An underwater vehicle pushes an ultrasonic probe against steel plate. The probe's sleeve sits in a gimbal ring, and your part holds that ring.

Zero is the centre of the ring's level pivot axis; the probe points forward.
- Ring: 50 mm wide at the pivots. It turns on two M5 dog-point screws and swings 15° up and down. It needs stop faces 8 mm above and below the axis.
- Sleeve: 28 mm across, reaches 24 mm aft, swings 15° any way.
- Foot plate: fixed on the sleeve and turns with it, rear face 14 mm ahead. Two of its three arms point 30° above level; they are 17 mm wide and reach 35.5 mm from the probe's axis.
- Centring spring: 10.4 mm across, on the axis, rear seat at 48 mm aft. Its end must stay square.
- Support block: top face 8 mm below the axis, M4 holes 26 mm apart, 44 mm aft.
- Post: 20 mm wide, rises through the block behind your part, front face 51 mm aft.

Loads: 93 N straight back, and 3.7 N m at a stop. Salt water, sand, no grease. 300 a year.

The stop faces and the block's top both lie 8 mm from the axis, so a flat fork 16 mm high meets all of them. I mill it from acetal plate, which doesn't corrode and slides wet against the ring.

The arms stand 50.4 mm apart, 0.2 mm clear of the ring on each side. They are 6.8 mm thick, to give the M5 pivot screws enough thread. At a stop each arm takes half of the 3.7 N m: 1,850 N mm on about 280 mm³, or 7 MPa.

Behind the ring the inner faces slant in to the root, which starts 38 mm aft. That clears the sleeve at full swing and stiffens the arms.

The top front edge of each arm has a 3 mm bevel at 45°, cut straight across, to clear the foot plate. With the ring fully nose up, the plate would meet a square edge at about 13° of side swing; at 15° they would overlap by 0.9 mm. The bevel leaves over 0.8 mm between them there. A 2 mm bevel would leave under 0.3 mm, which a little wear at the sleeve's stop would use up. The ring's stops bear behind the axis, so they lose nothing.

The root is 12 mm thick. A pocket 11 mm across and 10 mm deep puts the spring's seat at 48 mm and holds its end square; 2 mm of floor remains. The M4 screws go down either side of it, their heads sunk 4.5 mm.

The model, in build123d:

```python
"""Fork."""

import math
from build123d import *

FORK_H, FORK_IN, FORK_OUT, FORK_ROOT, FORK_SCREW = 16, 25.2, 32, (38, 50), (13, 44)  # lengths aft of the pivot
FORK_BEVEL = 3  # at 45 degrees, on the arms' top front edges
HOLDER_BACK = -24
SPRING_L = 24
SPRING_POCKET = (11, SPRING_L - HOLDER_BACK - FORK_ROOT[0])
SIDES = (-1, 1)  # starboard, port
CUT = Mode.SUBTRACT


def sin(angle):
    return math.sin(math.radians(angle))


def cos(angle):
    return math.cos(math.radians(angle))


def outline(points, plane=Plane.XY):
    """A face through corners (u, v); a third size rounds the corner, or chamfers it if negative."""
    corners = []
    for k, point in enumerate(points):
        here, size = Vector(point[:2]), point[2] if len(point) > 2 else 0
        back, on = [(Vector(points[i % len(points)][:2]) - here).normalized() for i in (k - 1, k + 1)]
        half = back.get_angle(on) / 2
        reach = size * cos(half) / sin(half) if size > 0 else -size
        middle = [here + (back + on).normalized() * (size / sin(half) - size)] if size > 0 else []
        corners.append([here + back * reach, *middle, here + on * reach] if size else [here])
    edges = []
    for corner, following in zip(corners, corners[1:] + corners[:1]):
        if len(corner) > 1:
            edges.append(Edge.make_three_point_arc(*corner) if len(corner) == 3 else Edge.make_line(*corner))
        if (corner[-1] - following[0]).length > 1e-6:
            edges.append(Edge.make_line(corner[-1], following[0]))
    return plane * Face(Wire(edges))


def both(points):
    """The corners of one side, and their mirror image."""
    return points + [(-p[0], *p[1:]) for p in points[::-1] if p[0]]


def discs(d, places=((0, 0),), plane=Plane.XY):
    return [plane * Pos(*place) * Face(Wire.make_circle(d / 2)) for place in places]


def level(z):
    return Plane.XY.offset(z)


def station(y):
    """Sketch plane (x, z) that extrudes forward."""
    return Plane.XZ.offset(-y)


FORK_SCREWS = [(s * FORK_SCREW[0], FORK_SCREW[1]) for s in SIDES]

front, back = FORK_ROOT
with BuildPart() as p:
    extrude(outline(both([(12, front, 8), (FORK_IN, 22, 8), (FORK_IN, -5.5), (FORK_OUT, -5.5, 2.5), (FORK_OUT, 26, 10), (18, back, 4)])), FORK_H / 2, both=True)
    extrude(discs(4.5, FORK_SCREWS), FORK_H, both=True, mode=CUT)
    extrude(discs(8, FORK_SCREWS, level(FORK_H / 2)), -4.5, mode=CUT)
    extrude(discs(5, plane=Plane.YZ), FORK_OUT, both=True, mode=CUT)
    # The bevel clears the foot plate at full swing
    extrude(outline([(-6.5, FORK_H / 2 - FORK_BEVEL - 1), (FORK_BEVEL - 4.5, FORK_H / 2 + 1), (-6.5, FORK_H / 2 + 1)], Plane.YZ), 2 * FORK_OUT, both=True, mode=CUT)
    extrude(discs(SPRING_POCKET[0], plane=station(front)), -SPRING_POCKET[1], mode=CUT)

result = p.part
```
